- The beam between a crawler's two feet, and the dry box for its battery and electronics.
- Datum: the hull under its middle; y along the beam; z off the hull.
- End brackets bolt on at y = ±208: M5 at x = ±26, z = 166 and 185; 4 mm dowels at x = ±12, z = 176.
- Flat lid at z = 230.
- Contents: battery 76 × 238 × 41 mm, a tray of boards at z = 202, a motor controller 40 × 32 × 10 mm at each end.
- Eleven M10 fittings for cables, a relief valve and a depth sensor, for a 3 mm wall.
- Safety arm: M6 at x = -54, y = 0 and -104, its top at z = 225; its stay at x = -53, y = -52, z = 169.
- Two anodes on M4 screws, which make the contact: x = 45, y = 123 and x = -45, y = -123, both at z = 175.
- Moving parts below reach z = 149.
- Load: 4 bar outside; 60 N m of bending in the hull's plane at an end; a fall caught by the safety line, 2400 N at the arm's eye (x = -204, y = -64, z = 220), of which 1997 N along -x, 626 N along -y and 1175 N along z.
- Sea water; 30 a year.

Beam and box need the same walls, so I mill both as one from 6061-T6, hard anodised except in the two anode threads, which stay bare. A welded box would distort at its seal face, and 30 a year don't pay for a casting's pattern.

It is 90 by 416 mm and 74 mm high. The 3 mm floor spans 84 mm; as a clamped strip it sees 0.5 × 0.4 × 84²/3² = 157 MPa, well under yield.

Below z = 191 the end walls are 14 mm thick. The bracket threads stay blind in them, so no bolt is a leak. Bending of 60 N m puts about 580 N on each M5. Above, the ends thin to 3 mm for the cable fittings.

Four pillars inside locate the battery and carry the tray. A flange, 9 mm wide and 5 mm thick, makes room for the seal groove, which runs along the wall's outer edge, and for 20 lid screws outside it. Two lugs and a rib on one side take the safety arm. A caught fall turns the arm about its bolts, and the stay, 56 mm lower, holds it: (1175 × 150 + 1997 × 5) / 56 = 3.3 kN across the rib's M6. The rib ends 10 mm above the floor, and I have no sum to show that the 3 mm wall between them holds this. Pull the first chassis with 2400 N at the arm's eye, and check it for bending and leaks, before any crawler relies on its line.

CAD program (build123d, mm):

```python
"""Chassis."""

import math
from functools import cache
from build123d import *

STRIDE = 540
END_TURN = (0, 180)
PITCH = {3: 0.5, 4: 0.7, 5: 0.8, 6: 1, 8: 1.25, 10: 1}
CLEAR = {3: 3.4, 4: 4.5, 5: 5.5, 6: 6.6, 10: 10.2}
GROOVE_W = 3.3
GROOVE_DEEP = 1.95
GROOVE_OUT = 0.5
FLANGE_W, FLANGE_T, FLANGE_SCREW = 9, 5, 5.5
DOWEL = 4
ANODE_THREAD = 7.5
YOKE_BACK = -62
YOKE_BOLTS, YOKE_DOWELS = [(x, z) for x in (-26, 26) for z in (166, 185)], ((-12, 176), (12, 176))
LIFT_LEAD_Z = 205
CHASSIS_W, CHASSIS_L, CHASSIS_Z, CHASSIS_TOP, CHASSIS_WALL, CHASSIS_CORNER = 90, STRIDE + 2 * YOKE_BACK, 156, 230, 3, 11.5
END_WALL, END_WALL_TOP, PORT_Z, PORT_X, SIDE_PORT = 14, 191, 214, (-23, 23), 172
TRAY_Z = 202
TRAY_SCREWS = (77, 246)
SWITCH_PORT, CHASSIS_ANODE_Z = (-150, 185), 175
BATTERY = (76, 238, 41)
EYE_Y = -52
ARM_SPREAD = 52
ARM_LUG = 17
STAY_Z = 169
STAY_T = 12
ARM_BOLTS = [(-CHASSIS_W / 2 - FLANGE_W, EYE_Y + y) for y in (-ARM_SPREAD, ARM_SPREAD)]
STAY_FOOT = (-CHASSIS_W / 2 - 8, EYE_Y)
UP = (Align.CENTER, Align.CENTER, Align.MIN)


def level(z):
    return Plane.XY.offset(z)


def four(across, along, y=0):
    return [(i * across / 2, y + j * along / 2) for j in (1, -1) for i in (-1, 1)]


def turns(angles):
    return [Rot(0, 0, a) for a in angles]


def post(d, z0, z1, mode=Mode.ADD):
    with Locations((0, 0, min(z0, z1))):
        Cylinder(d / 2, abs(z1 - z0), align=UP, mode=mode)


def bore(d, z0, z1):
    post(d, z0, z1, Mode.SUBTRACT)


def tapped(d, mouth, end):
    """A blind thread, with two pitches of core hole under it."""
    bore(d, mouth, end)
    bore(d - PITCH[d], end, end + math.copysign(2 * PITCH[d], end - mouth))


def reamed(d, depth):
    """A blind seat under z = 0, which ends in the drill's point."""
    with BuildPart(mode=Mode.PRIVATE) as drill:
        with BuildSketch(Plane.XZ):
            Polygon((0, 0), (0, -depth - 0.3 * d), (d / 2, -depth), (d / 2, 0), align=None)
        revolve(axis=Axis.Z)
    add(drill.part, mode=Mode.SUBTRACT)


def blended(sketch, radius):
    """A plan without holes, with its inside corners rounded; with a negative radius, its outside corners."""
    return Sketch([Face(face.outer_wire().offset_2d(radius).offset_2d(-radius)) for face in sketch.faces()])


@cache
def chassis_plan(grow=0):
    with BuildSketch() as plan:
        RectangleRounded(CHASSIS_W + 2 * grow, CHASSIS_L + 2 * grow, CHASSIS_CORNER + grow)
    return plan.sketch


def groove_plan(plan):
    with BuildSketch() as groove:
        add(plan(GROOVE_OUT + GROOVE_W / 2))
        add(plan(GROOVE_OUT - GROOVE_W / 2), mode=Mode.SUBTRACT)
    return groove.sketch


def layer(sketch, z0, z1, mode=Mode.ADD):
    extrude(Pos(0, 0, z0) * sketch, amount=z1 - z0, dir=(0, 0, 1), mode=mode)


CHASSIS_SCREWS = [p for k in range(4) for p in four(CHASSIS_W + 2 * FLANGE_SCREW, 52 + 104 * k)] + four(44, CHASSIS_L + 2 * FLANGE_SCREW)
ALONG_X, ALONG_Y = Rot(0, 90, 0), Rot(-90, 0, 0)
END_PORTS = [Pos(x, YOKE_BACK, z) * ALONG_Y for x, z in ((0, LIFT_LEAD_Z), *((x, PORT_Z) for x in PORT_X))]  # lift, camera, lamps
SIDE_PORTS = [Pos(side * CHASSIS_W / 2, SIDE_PORT - STRIDE / 2, PORT_Z) * Rot(0, side * 90, 0) for side in (1, -1)]
KEY_PORT = Pos(-CHASSIS_W / 2, *SWITCH_PORT) * Rot(0, -90, 0)

bay, corner, berth = CHASSIS_W - 2 * CHASSIS_WALL, CHASSIS_CORNER - CHASSIS_WALL, BATTERY[1] + 1
end_bay = CHASSIS_L / 2 - END_WALL - TRAY_SCREWS[1] + berth / 2
with BuildSketch() as rib, Locations((-CHASSIS_W / 2, EYE_Y)):  # takes the stay of the safety eye
    SlotCenterToCenter(-2 * STAY_FOOT[0] - CHASSIS_W, STAY_T)
with BuildSketch() as lugs, Locations(*ARM_BOLTS):  # take the legs of its arm
    Circle(ARM_LUG / 2)
with BuildPart() as chassis:
    layer(chassis_plan(), CHASSIS_Z, CHASSIS_TOP)
    for plan, z in ((chassis_plan(), STAY_Z), (chassis_plan(FLANGE_W) + lugs.sketch, CHASSIS_TOP - FLANGE_T)):
        layer(blended(plan + rib.sketch, 10.5), z, CHASSIS_TOP)
    layer(chassis_plan(-CHASSIS_WALL), TRAY_Z, CHASSIS_TOP, Mode.SUBTRACT)
    with BuildSketch(level(END_WALL_TOP)), Locations(*turns(END_TURN)), Locations((0, CHASSIS_L / 2 - CHASSIS_WALL - end_bay / 2)):
        RectangleRounded(bay, end_bay, corner)
    extrude(amount=TRAY_Z - END_WALL_TOP, mode=Mode.SUBTRACT)
    with BuildSketch(level(CHASSIS_Z + CHASSIS_WALL)):
        RectangleRounded(bay, berth, corner)  # the battery lies between four pillars, which carry the tray
        with Locations(*turns(END_TURN)), Locations((0, CHASSIS_L / 2 - END_WALL - end_bay / 2)):
            RectangleRounded(bay, end_bay, corner)
        Rectangle(bay - 22, CHASSIS_L - 2 * END_WALL)
    extrude(amount=CHASSIS_TOP - CHASSIS_Z, mode=Mode.SUBTRACT)
    layer(groove_plan(chassis_plan), CHASSIS_TOP - GROOVE_DEEP, CHASSIS_TOP, Mode.SUBTRACT)
    for spots, d in ((CHASSIS_SCREWS, 3), (ARM_BOLTS, CLEAR[6])):
        with Locations(*spots):
            bore(d, CHASSIS_TOP - FLANGE_T, CHASSIS_TOP)
    with Locations(*four(*TRAY_SCREWS)):
        tapped(3, TRAY_Z, TRAY_Z - 8)
    with Locations(STAY_FOOT):
        tapped(6, STAY_Z, STAY_Z + 15)
    with Locations(*turns(END_TURN)):
        with Locations(*(Pos(x, CHASSIS_L / 2, z) * ALONG_Y for x, z in YOKE_BOLTS)):
            tapped(5, 0, -9.5)
        with Locations(*(Pos(x, CHASSIS_L / 2, z) * ALONG_Y for x, z in YOKE_DOWELS)):
            reamed(DOWEL, 6)
        with Locations(Pos(CHASSIS_W / 2, TRAY_SCREWS[1] / 2, CHASSIS_ANODE_Z) * ALONG_X):
            tapped(4, 0, -ANODE_THREAD)
        with Locations((0, STRIDE / 2)), Locations(*END_PORTS, *SIDE_PORTS):
            bore(CLEAR[10], 0, -CHASSIS_WALL)
    with Locations(KEY_PORT):
        bore(CLEAR[10], 0, -CHASSIS_WALL)

result = chassis.part
```
